- Rear cover of a small gear pump that meters resin or hardener.
- Datum: the drive gear's axis, x = y = 0, and the face towards the gears, z = 0. The second gear's axis is at y = -27.
- Gears: 30 mm across, hardened, 0.01 mm from this face. Their 10 mm journals reach 9.5 mm in and have a 0.6 mm fillet at the gear.
- Journal bearings: bought bushes, 12 mm outside, 10 mm long.
- Pump body: 56 × 78 mm, centred on y = -13.5. Its inlet pocket is at x = 11, its outlet pocket at x = -11, both at y = -13.5.
- Screws, M5: x = ±21 at y = 17.5 and -44.5; also (21, 5) and (-21, -32). Dowels, 5 mm: (-21, 5) and (21, -32).
- Fittings behind: two G1/4, threads 8 mm long, hexagons 17 mm.
- Pressure 25 bar, up to 4 kN in all on the cover.
- 240 a year.

With 0.01 mm beside the gears, flatness and wear decide everything. The cover is milled from stainless 420 and hardened, and its face and seats are then ground. The ground face seals metal to metal, because a gasket would change the gap. Six M5 screws share the 4 kN, about 670 N each.

The plate is 18 mm thick. The bush seats go in 10.6 mm, which sets each 10 mm bush 0.6 mm below the face, clear of the journal's fillet. From behind, G1/4 threads 10 mm deep meet 8 mm passages to the pockets. At 22 mm between centres, the fittings' hexagons clear each other by more than 2 mm.

Grooves 0.8 mm deep do two jobs. Two, 3.5 mm wide, lead leakage from the journals back to the inlet, so no pressure builds up behind them. Two more, 5 mm wide, flank the mesh with a 3.7 mm land between them; glue caught between the teeth escapes to the outlet and refills from the inlet.

The model, in CadQuery:

```python
"""Pump rear. Here z = 0 is the back, and the face towards the gears is at z = 18."""

import math
import cadquery as cq

G14 = 13.16  # ISO 228 pipe thread G1/4
PITCH = {G14: 1.337}
CLEAR = {5: 5.5}
LEAD_IN = 0.4
H7 = 0.015
GEAR_MODULE = 1.5
GEAR_TEETH = 18
JOURNAL = 10
GEAR_CENTRES = GEAR_MODULE * GEAR_TEETH
JOURNAL_R = 0.6
GEAR_AXES = [(0, 0), (0, -GEAR_CENTRES)]
PUMP_SIZE, PUMP_COVER, BUSH_L = (56, 78), 18, 10
PUMP_SCREWS = [(x, y - GEAR_CENTRES / 2) for x in (-21, 21) for y in (-31, 31)]
PUMP_DOWELS, PUMP_TIES = [(-21, 5), (21, -32)], [(21, 5), (-21, -32)]
PUMP_PORTS = [(-11, -GEAR_CENTRES / 2), (11, -GEAR_CENTRES / 2)]
MESH_LAND, MESH_GROOVE_W, MESH_GROOVE_R = 3.7, 5, 1.5  # relief grooves beside the mesh, and the land that parts them


def pump_plate(thickness, dowel=5 + H7):
    """Its ground face, towards the gears, seals metal to metal."""
    return (
        cq.Workplane("XY", origin=(0, -GEAR_CENTRES / 2, 0))
        .box(*PUMP_SIZE, thickness, centered=(True, True, False))
        .edges("|Z").fillet(6)
        .faces(">Z").workplane(origin=(0, 0, 0))
        .pushPoints(PUMP_SCREWS).hole(CLEAR[5])
        .faces(">Z").workplane(origin=(0, 0, 0))
        .pushPoints(PUMP_DOWELS).cskHole(dowel, dowel + 2 * LEAD_IN, 90)
    )


def drain_grooves(face, depth=0.8):
    """What leaks to the journals goes back to the suction side, so no pressure builds up behind them."""
    port_x, port_y = PUMP_PORTS[1]
    length = port_x - MESH_LAND / 2
    middle = (MESH_LAND + length) / 2
    # glue shut in between two pairs of teeth leaves to the outlet, and refills from the inlet
    grooves = (
        cq.Workplane("XY", origin=(0, 0, face))
        .pushPoints([(-middle, port_y), (middle, port_y)])
        .box(length, MESH_GROOVE_W, 2 * depth)
        .edges("|Z").fillet(MESH_GROOVE_R)
    )
    for x, y in GEAR_AXES:
        run = math.dist((x, y), (port_x, port_y))
        angle = math.degrees(math.atan2(port_y - y, port_x - x))
        slot = (
            cq.Workplane("XY", origin=((x + port_x) / 2, (y + port_y) / 2, face - depth))
            .slot2D(run + 3.5, 3.5, angle)
            .extrude(2 * depth)
        )
        grooves = grooves.union(slot)
    return grooves


p = (
    pump_plate(PUMP_COVER)
    .cut(drain_grooves(PUMP_COVER))
    .faces(">Z").workplane(origin=(0, 0, 0))
    .pushPoints(PUMP_TIES).hole(CLEAR[5])
    .faces(">Z").workplane(origin=(0, 0, 0))
    .pushPoints(GEAR_AXES)
    .cskHole(JOURNAL + 2, JOURNAL + 2 + 2 * LEAD_IN, 90, depth=BUSH_L + JOURNAL_R)
)

# ports from the back: through hole, core hole and thread
ports = cq.Workplane("XY").pushPoints(PUMP_PORTS)
p = (
    p.cut(ports.circle(8 / 2).extrude(PUMP_COVER))
    .cut(ports.circle((G14 - PITCH[G14]) / 2).extrude(10 + 2 * PITCH[G14]))
    .cut(ports.circle(G14 / 2).extrude(10))
)

result = p
```
